- Pulls on a robot's lower arm with the force of a spring pack.
- Between the spring plate's seat and the eye's end face there are 490 mm.
- An M20 x 50 screw through 20 mm of the plate holds one end. An M20 stud, 46 long and half in the eye, holds the other.
- It slides through a guide with two lined bushes, each 38 long, 128 between centres. The guide's body is 53 across at its narrowest, and its bushes, the wiper and the plate's recess will be bored or bought to suit the rod.
- Pull: 12 to 25 kN, always tension; the pivots align themselves, so side load is small.
- Stroke 220 mm, up to 0.5 m/s, many times an hour.
- Dusty, splashed surroundings. One per robot, 500 robots a year.

This rod needs a hard, smooth, rust-proof surface along its whole length and a good thread in each end. Chromed, hardened shafting comes with that surface, so the shop only cuts it with an abrasive wheel, faces both ends square at 490 mm, turns and polishes a lead-in on each and taps them. An ordinary saw won't take the hard skin, and the plate and the eye are clamped against these faces. Turning, hardening and grinding a rod would buy nothing more.

Sharp edges on the rod's ends would cut the wiper's lip and the bushes' lining when it is pushed in. So each end has a lead-in 3 mm long at 20° to the axis, which narrows its face to 35.9 mm. The lead-ins cut through the chrome. One is hidden in the plate's recess. The other lies in the open beside the eye, where the wiper never reaches it, and is painted once the eye is on.

I take the 38.1 mm (1 1/2 inch) stock size, for which lined bushes and wipers are sold. It leaves room for a bush inside the 53 mm guide.

The threads decide the strength. In an M20 screw 25 kN gives 25,000 / 245 = 102 MPa. Round the tapped hole the rod still has 9 mm of wall and 826 mm² of section, so it sees 30 MPa. At the narrowed end face 8 mm and 699 mm² are left, which makes 36 MPa at most.

Each thread is 34 mm deep. The plate's screw fills 30 mm of it and the stud 23 mm, so neither can bottom before its joint is tight.

CAD program (build123d, mm):

```python
"""Balancer rod."""

import math
from typing import NamedTuple
from build123d import *

class Screws(NamedTuple):
    """A set of socket screws. Its joint face is z = 0, and the heads lie toward +z."""

    points: tuple
    m: int
    length: float
    grip: float
    sink: float = 0  # depth of the counterbore
    through: float = 0  # thickness of a wall that is tapped right through

    @property
    def thread(self):
        return self.through + 2 * PITCH[self.m] if self.through else self.length - self.grip + max(2, math.ceil(1.5 * PITCH[self.m]))


def up(z, x=0, y=0):
    return Pos(x, y, z)


def down(z, x=0, y=0):
    return Pos(x, y, z) * Rot(180, 0, 0)


def near(y, x=0, z=0):
    """A face that looks to -y, with x and z as its own x and y."""
    return Pos(x, y, z) * Rot(90, 0, 0)


PITCH = {3: 0.5, 4: 0.7, 5: 0.8, 6: 1, 8: 1.25, 10: 1.5, 12: 1.75, 16: 2, 20: 2.5}
TAP_DRILL = {3: 2.5, 4: 3.3, 5: 4.2, 6: 5, 8: 6.8, 10: 8.5, 12: 10.2, 16: 14, 20: 17.5}
ROD_D = 38.1
ROD_LENGTH = 490
ROD_LEAD, ROD_LEAD_ANGLE = 3, 20  # length, and angle to the axis; spares the wiper's lip and the bushes' lining
ROD_SCREW = Screws(((0, 0),), 20, 50, 20)


def outline(points):
    """A closed outline through points (x, y) or (x, y, corner radius)."""
    with BuildSketch() as sketch:
        Polygon(*[p[:2] for p in points], align=None)
        for x, y, *radius in points:
            if any(radius):
                fillet(sketch.vertices().sort_by_distance((x, y, 0))[0], radius[0])
    return sketch.sketch


def turned(section, place=Pos(), mode=Mode.ADD):
    """Revolves a half section of points (radius, z) about the z of place."""
    revolve(place * near(0) * outline(section), Axis(place), mode=mode)


def cutter(section):
    with BuildPart() as tool:
        turned(section)
    return tool.part


def tap(screws):
    r, core, end = screws.m / 2, TAP_DRILL[screws.m] / 2, -screws.thread - 2 * PITCH[screws.m]
    return cutter([(0, 0.5), (r, 0.5), (r, -screws.thread), (core, -screws.thread), (core, end), (0, end - 0.6 * core)])


def all_tapped(patterns):
    add([place * Pos(*p) * tap(screws) for screws, place in patterns for p in screws.points], mode=Mode.SUBTRACT)


def tapped(screws, place=Pos()):
    all_tapped([(screws, place)])


with BuildPart() as rod:
    r, face = ROD_D / 2, ROD_D / 2 - ROD_LEAD * math.tan(math.radians(ROD_LEAD_ANGLE))
    turned([(0, 0), (face, 0), (r, ROD_LEAD), (r, ROD_LENGTH - ROD_LEAD), (face, ROD_LENGTH), (0, ROD_LENGTH)])
    for end in (down(0), up(ROD_LENGTH)):
        tapped(ROD_SCREW, end)

result = rod.part
```
